A suction head lifts filled paper sacks of 25 kg. Between its metal rim and the sack it needs a soft edge that seals on creased paper.

- It is glued to a flat oval ring. The ring's two round ends are centred 90 mm apart, with an inner radius of 88 and an outer one of 122 mm.
- Sacks measure about 500 × 350 mm; their tops are wavy by some 10 mm.
- Springs press the head on with 50 to 210 N.
- Lifting briskly takes 490 N, twice the sack's weight. Leaky paper allows only a weak vacuum, so aim at 12 kPa or less.
- Cement dust, two shifts a day; worn ones are replaced on site.
- 2,000 a year, five to a robot.

Creased paper needs an edge that gives way under a light push, and the air mustn't pass through the edge itself. Closed-cell foam does both. It is foamed to shape in a two-plate mould, and its sides lean by 4° so that it comes out.

The skirt follows the ring's oval and is 30 mm high, three times the sack's waves. At the top it is about 24 mm wide, from radius 94 to 118, and lies wholly on the ring for a sound glue joint.

Just above its rounded lower edge the opening has a radius of 96, which encloses 462 cm². The 490 N then need 10.6 kPa at most. Both lower edges are rounded by 6 mm. That leaves a flat band of about 9 mm, which the springs press firmly into the creases, and no sharp foam edge to tear on the paper.

The model, in build123d:

```python
"""Skirt."""

import math
from build123d import *

def polar(r, angle, centre=(0, 0)):
    return (centre[0] + r * math.cos(math.radians(angle)), centre[1] + r * math.sin(math.radians(angle)))


DRAFT = 1.5
OVAL = 90
SKIRT = (96, 118, 30)


def outline(circles, grow=0):
    """The face inside circles (x, y, radius), taken counter-clockwise and joined by their tangents."""
    rings, lines = [((x, y), r + grow) for x, y, r in circles], []
    for (a, ra), (b, rb) in zip(rings, rings[1:] + rings[:1]):
        out = math.degrees(math.atan2(b[1] - a[1], b[0] - a[0]) - math.acos((ra - rb) / math.dist(a, b)))
        lines.append(Edge.make_line(polar(ra, out, a), polar(rb, out, b)))
    arcs = [Edge.make_tangent_arc(a @ 1, a % 1, b @ 0) for a, b in zip(lines, lines[1:] + lines[:1])]
    return Face(Wire([edge for pair in zip(lines, arcs) for edge in pair]))


def drafted(face, z0, parting, z1, edges=(0, 0), draft=DRAFT):
    """A cast block from z0 to z1 that is widest at the parting, with its two rims rounded."""
    with BuildPart() as block:
        if z1 > parting:
            extrude(Pos(0, 0, parting) * face, z1 - parting, taper=draft)
        if z0 < parting:
            add(extrude(Pos(0, 0, parting) * face, parting - z0, taper=draft, mode=Mode.PRIVATE).mirror(Plane.XY.offset(parting)))
        for end, radius in zip((0, -1), edges):
            if radius:
                fillet(block.faces().sort_by(Axis.Z)[end].edges(), radius)
    return block.part


def oval(r):
    return outline([(-OVAL / 2, 0, r), (OVAL / 2, 0, r)])


with BuildPart() as skirt:
    add(drafted(oval(SKIRT[1]), -SKIRT[2], 0, 0, draft=4))
    add(drafted(oval(SKIRT[0]), -SKIRT[2], -SKIRT[2], 0, draft=4), mode=Mode.SUBTRACT)
    fillet(skirt.faces().sort_by(Axis.Z)[0].edges(), 6)

result = skirt.part
```
